- The last safeguard in an ankle trainer's flexion: this part turns with the shaft and must hit a fixed stop at each end of travel.
- Shaft: a 14 mm square.
- Fixed stops: two screw heads, 8.5 mm across and 5 high, on a plate. Their centres are 22 mm from the shaft's axis, at 72 and 193 degrees, counted anticlockwise from the foot's arm at its zero position.
- Travel: 42 degrees clockwise and 32 anticlockwise from zero.
- Depth: the arm that shares the shaft begins 7.06 mm above the plate. This part is clamped against the arm.
- Torque at a stop: up to 52 N m.
- It is in view, and is wiped with disinfectant. Yearly need: 100.

A head meets the flank 20.2 mm out from the axis, where 52 N m is 2.6 kN on one screw head. A single lobe between the two heads serves both ends of travel.

The lobe is 9 mm wide and 6.5 thick. The force acts 5.9 mm from its root and bends it to about 170 MPa, which 42CrMo4 bears easily. It reaches out to 26 mm, past the middle of the heads, so its flat flank meets them squarely.

Half the lobe and half a head together take up 23.5 degrees at the heads' 22 mm radius. Adding the 42 degrees of travel to the first head's 72 puts the lobe at 137.5 degrees; the other side then comes out at 32.

The square also takes the cam upside down. The lobe then stands at 132.5 degrees, which the eye misses, and the foot can travel 37 degrees each way: 5 too many anticlockwise. Without a mark, nothing would tell the two faces apart. So the face toward the arm has one: a drill point 0.5 mm deep in the lobe, 22 mm from the axis, where it stays in view. If it doesn't show once the arm is on, the cam is upside down.

The hub is 30 mm across, which leaves 5 mm of steel outside the corners of the square. At 6.5 mm thick the cam clears the plate by 0.56 mm and overlaps the heads by 4.4.

It is milled from flat bar, the square is broached, and chrome keeps it from rusting.

CAD program (CadQuery, mm):

```python
"""Stop cam. z = 0 is its face toward the plate, 0.56 mm above it; x points along the foot's arm."""

import math
import cadquery as cq

SQUARE_HOLE = 14.04
CAM_T = 6.5
CAM_R = 15
CAM_TIP = 26
CAM_W = 9
CAM_ANGLE = 137.5
MARK_R = 22  # drill point in the lobe: it shows the face toward the arm
MARK_DEEP = 0.5


# The lobe is drawn along x, then turned to its angle.
lobe = (
    cq.Workplane("XY")
    .center(CAM_TIP / 2, 0)
    .rect(CAM_TIP, CAM_W)
    .extrude(CAM_T)
    .edges("|Z").edges(">X")
    .fillet(2)
)
mark = cq.Solid.makeCone(
    0, MARK_DEEP * math.tan(math.radians(59)), MARK_DEEP,
    pnt=cq.Vector(MARK_R, 0, CAM_T - MARK_DEEP),
)
square_hole = cq.Workplane("XY").rect(SQUARE_HOLE, SQUARE_HOLE).extrude(CAM_T)

cam = (
    cq.Workplane("XY")
    .circle(CAM_R)
    .extrude(CAM_T)
    .union(lobe)
    .edges("|Z").edges("<X")  # where the lobe meets the round
    .fillet(2)
    .cut(cq.Workplane(obj=mark))
    .rotate((0, 0, 0), (0, 0, 1), CAM_ANGLE)
    .cut(square_hole)
)

result = cam
```
